- Ring on the tail of a 20 mm air piston. It closes one side of the piston's seal groove, guides the piston in its bore and carries a sensing magnet.
- Datum: the tail's shoulder, at the groove; distances run away from the seal.
- Tail: 10.03 mm across. An E-ring sits with its near face 6.0 mm from the shoulder.
- Magnet: ring 19 x 12 x 2 mm, each size within 0.1. It is brittle and must carry no load. Acrylic magnet adhesive bonds it to this ring.
- Bore: 20 mm, hard anodised and greased.
- At 7 bar the seal, which fills the gap from 15.75 to 20 mm across, presses on the ring with 84 N.
- The magnet is read from outside, so its field must not be diverted.
- 1,000 a year.

Brass C360 slides well on the anodised bore, does not divert the field and turns quickly, so the ring is turned, reamed and parted off in bar work.

The outside is 19.9 mm, 0.05 mm clear of the bore all round. The disc is 3.5 mm thick. Its 10 mm hole is 0.03 mm tighter than the tail, and this press fit carries the 84 N from the seal's side; the E-ring is only a backup.

An 11.8 mm spigot centres the magnet, even at the small end of its tolerance. The spigot is 2.4 mm long against a magnet 2 mm thick, and the adhesive holds the magnet against the disc, so the E-ring can touch brass but never the magnet. Disc and spigot together take 5.9 mm, which leaves 0.1 mm for slipping the E-ring in. A chamfer at the seal's end of the hole starts the ring on the tail.

The part in FreeCAD (millimetres):

```python
"""Magnet bracket. Closes the piston seal's groove and guides the piston; its spigot, below z = 0, centres the magnet.
The tail's shoulder lies at z = 3.5, and z runs toward the seal."""

import FreeCAD as App
import Part
from FreeCAD import Vector

MOUTH = 0.3  # lead-in chamfer of the hole, at the seal's end
BORE_D = 20
TURNED_EDGE = 0.3
BRACKET_D, BRACKET_BORE, BRACKET_T = BORE_D - 0.1, 10, 3.5
MAGNET_BORE = 12
MAGNET_T = 2
SPIGOT_D, SPIGOT_L, SPIGOT_EDGE = MAGNET_BORE - 0.2, MAGNET_T + 0.4, 0.1  # the spigot keeps the E-ring off the magnet


def half_section(points):
    """The outline of a round piece as (radius, z), to be revolved about z."""
    corners = [Vector(r, 0, z) for r, z in points]
    return Part.Face(Part.makePolygon(corners + corners[:1]))


outer, bore, spigot, edge = BRACKET_D / 2, BRACKET_BORE / 2, SPIGOT_D / 2, TURNED_EDGE
bracket = half_section([
    (bore, SPIGOT_EDGE - SPIGOT_L), (bore + SPIGOT_EDGE, -SPIGOT_L), (spigot - edge, -SPIGOT_L), (spigot, edge - SPIGOT_L),
    (spigot, 0), (outer - edge, 0), (outer, edge), (outer, BRACKET_T - edge), (outer - edge, BRACKET_T),
    (bore + MOUTH, BRACKET_T), (bore, BRACKET_T - MOUTH)]).revolve(Vector(0, 0, 0), Vector(0, 0, 1), 360)

result = bracket
Part.show(result)
```
